Two alumina tubes, 112 mm outside and 100 mm inside, stand end to end in a vacuum interrupter, and this ring joins them. It is part of the vacuum wall and also carries a tubular copper shield of 0.36 kg, which sees shocks of 5 g. Taking the ring's upper face as datum, the shield is 88.8 mm across below it and steps out to 94.8 mm above it, through a bend of 2.9 mm radius on the ring's side; it is lowered in from above. Everything is joined in a furnace near 820 °C, and copper or steel shrinks about twice as much as alumina on cooling. Production is 12,000 a year.

Between two ceramics the ring has to give as it cools, or it strains them. Soft oxygen-free copper, only 0.8 mm thick, does that, and it brazes well.

The ring is blanked, pierced and flanged in a press. Its flat part runs out to 112 mm, flush with the ceramics. The inner edge is turned down into a neck with an 89 mm bore, 8 mm high over all. The shield's lower tube slides into it with 0.2 mm play, and the neck holds it upright for brazing.

The bend has a 2.8 mm radius on the side where the shield enters. It leads the tube in, and the shield's step rests on it. The neck's outside, 90.6 mm, stays 4.7 mm clear of the ceramic.

The model, in FreeCAD:

```python
"""Centre ring. A flange between the ceramics, with a neck that carries the main shield.
Drawn upside down: z = 0 is the ring's upper face, and the neck, which points down in use, rises toward +Z."""

import math

import FreeCAD as App
import Part
from FreeCAD import Vector

CERAMIC_D = 112
BEND_R = 2  # inside radius of drawn corners
RING_T = 0.8
RING_BORE, RING_H = 89, 8  # neck that seats the main shield

r = RING_BORE / 2
outer_r = BEND_R + RING_T
bend = Vector(r + outer_r, 0, outer_r)  # common centre of both bend radii
diagonal = Vector(-math.sqrt(0.5), 0, -math.sqrt(0.5))

# Half section in the XZ plane
p1 = Vector(r + outer_r, 0, 0)
p2 = Vector(CERAMIC_D / 2, 0, 0)
p3 = Vector(CERAMIC_D / 2, 0, RING_T)
p4 = Vector(r + outer_r, 0, RING_T)
p5 = Vector(r + RING_T, 0, outer_r)
p6 = Vector(r + RING_T, 0, RING_H)
p7 = Vector(r, 0, RING_H)
p8 = Vector(r, 0, outer_r)

section = Part.Wire([
    Part.LineSegment(p1, p2).toShape(),
    Part.LineSegment(p2, p3).toShape(),
    Part.LineSegment(p3, p4).toShape(),
    Part.Arc(p4, bend + diagonal * BEND_R, p5).toShape(),
    Part.LineSegment(p5, p6).toShape(),
    Part.LineSegment(p6, p7).toShape(),
    Part.LineSegment(p7, p8).toShape(),
    Part.Arc(p8, bend + diagonal * outer_r, p1).toShape(),
])
ring = Part.Face(section).revolve(Vector(0, 0, 0), Vector(0, 0, 1), 360)

result = ring
Part.show(result)
```
